In the front row of a desk keyboard, where the thumb strikes, one modifier key fills a field 23.8 mm wide whose front follows the case's curve. With the guide's axis at x = y = 0, +y toward the typist and z = 0 on the switch plate, that field spans x = ±11.9 mm, starts at y = −11.6 mm and ends on an arc of 935 mm radius centred at (102.4, −916.4); the cap keeps 0.5 mm inside it. Its guide has a 7.7 x 6.1 mm bore, a 9.7 x 8.1 mm outside, a top at z = 14.3 mm and two 2.6 mm wide ledges at x = ±3.25 mm, undersides at z = 7.2 mm, while a rubber dome (top at z = 6.3 mm) returns it over 3.5 mm; it sees 10 N presses and pulls indoors, the case top lies at z = 13 mm, and 200,000 are made yearly.

A thumb comes in from the front and lies across the edge, so this top is convex, not dished. It is part of a cylinder of 110 mm radius lying along the row, highest at z = 19.7 mm, about 1 mm behind the axis.

The plan follows the given arc, so the front edge runs from about y = 11 mm at one side to 14 mm at the other. On the centreline the top reaches from about y = −10 to 10 mm, which puts the stem under its middle and keeps tilt small.

The cap is ABS, injection moulded, with 1.1 mm walls and a roof of about 1.5 to 1.9 mm. The stem is an H-section that cannot turn in its bore. Two spring arms inside it snap under the ledges, and their barbs hang below the skirt so that slides can form them. The flat underside of the roof stops on the guide.

CAD program (CadQuery, mm):

```python
"""Left system key."""

from math import asin, cos
import cadquery as cq

U = 19.05
DRAFT = 0.6
BOND = 0.4  # how far a rib, boss or stem reaches into the wall that carries it
MAIN_X = -219
BULGE_X, BULGE_Y, BULGE_R = MAIN_X + 7.5 * U, 58.8, 935  # front arc of the space row
GAP = 0.5  # from the cap to the pitch line
SKIRT_Z, ROOF_Z, CAP_TOP = 12, 17.8, 19.8  # heights
CAP_WALL, CAP_ROOF, CAP_LAND = 1.1, 1.5, 0.6
CAP_CORNER, CAP_EDGE = 1.5, 0.4
SIDE_LEAN, FRONT_LEAN, REAR_LEAN = 2.4, 2.4, 1
DISH, CROWN_Y, CROWN_R = 0.5, 39, 110
TRAVEL = 3.5
STEM_DOWN = 2.5  # the stem's foot with the key pressed home
STEM_W, STEM_D, STEM_FLANGE, STEM_WEB, ARM_T, ARM_W = 7.6, 6, 1.3, 1.5, 2, 1.4
NECK_X = 3.1
NECK_PLAY = 0.3
BARB_H = 1.2
LEDGE_H = 1
LEDGE_W = 2.6


def arc_y(apex, radius, x):
    return apex + radius * (1 - cos(asin(x / radius)))


# the key's pitch lines, and its stem under the middle of its top
X0, X1, REAR_Y = MAIN_X + 1.5 * U, MAIN_X + 2.75 * U, 1.5 * U
STEM_X = (X0 + X1) / 2
STEM_Y = (REAR_Y + REAR_LEAN + arc_y(BULGE_Y, -BULGE_R, STEM_X - BULGE_X) - FRONT_LEAN) / 2


def cap_plan(side, front, rear, corner):
    """A cap's outline, so far inside its pitch lines."""
    left, right, back = X0 + side, X1 - side, REAR_Y + rear

    def front_point(x):
        return x, arc_y(BULGE_Y - front, front - BULGE_R, x - BULGE_X)

    plan = (
        cq.Workplane("XY")
        .moveTo(left, back)
        .lineTo(right, back)
        .lineTo(*front_point(right))
        .threePointArc(front_point(STEM_X), front_point(left))
        .close()
        .val()
    )
    return plan.fillet2D(corner, plan.Vertices())


def cap_body(wall):
    """A cap's outside, or with a wall the room in it."""
    edge, roof = GAP + wall, CAP_ROOF if wall else 0
    base = cap_plan(edge, edge, edge, CAP_CORNER - wall)
    top = cap_plan(edge + SIDE_LEAN, edge + FRONT_LEAN, edge + REAR_LEAN, CAP_CORNER - wall)
    sections = [
        plan.moved(cq.Location(cq.Vector(0, 0, z)))
        for plan, z in ((base, SKIRT_Z), (base, SKIRT_Z + CAP_LAND), (top, CAP_TOP))
    ]
    crown = (
        cq.Workplane("YZ", origin=(X0, CROWN_Y, CAP_TOP - DISH / 5 - roof - CROWN_R))
        .circle(CROWN_R)
        .extrude(X1 - X0)
    )
    body = cq.Workplane(obj=cq.Solid.makeLoft(sections, True)).intersect(crown)
    if wall:
        above = cq.Workplane("XY", origin=(STEM_X, STEM_Y, ROOF_Z)).box(
            2 * U, 2 * U, U, centered=(True, True, False)
        )
        return body.cut(above)
    return body.faces(">Z").edges().chamfer(CAP_EDGE)


def block(w, d, z0, z1, x=0, y=0):
    """A block that is w x d at z0 and narrows down to z1."""
    return cq.Workplane("YX", origin=(x, y, z0)).rect(d, w).extrude(z0 - z1, taper=DRAFT)


def stem(travel, roof):
    """An H-section that guides the key, and two spring arms with barbs that keep it in."""
    foot = STEM_DOWN + travel
    top = roof + BOND
    part = block(STEM_WEB, STEM_D - STEM_FLANGE, top, foot)
    for side in (-1, 1):
        arm = block(ARM_T, ARM_W, top, foot, x=side * (STEM_W - ARM_T) / 2)
        barb = (
            cq.Workplane("XZ")
            .polyline([
                (side * NECK_X, foot),
                (side * (NECK_X + 1), foot),
                (side * (NECK_X + 1), foot + 1.5),
            ])
            .close()
            .extrude(ARM_W, both=True)
        )
        # the relief above one barb, in which the guide's ledge runs
        neck = cq.Workplane("XY", origin=(side * (NECK_X + 0.5), 0, foot + BARB_H)).box(
            1, LEDGE_W, LEDGE_H + travel + NECK_PLAY, centered=(True, True, False)
        )
        flange = block(STEM_W, STEM_FLANGE, top, foot, y=side * (STEM_D - STEM_FLANGE) / 2)
        part = part.union(arm.cut(barb).cut(neck)).union(flange)
    return part


result = (
    cap_body(0)
    .cut(cap_body(CAP_WALL))
    .translate((-STEM_X, -STEM_Y, 0))
    .union(stem(TRAVEL, ROOF_Z))
)
```
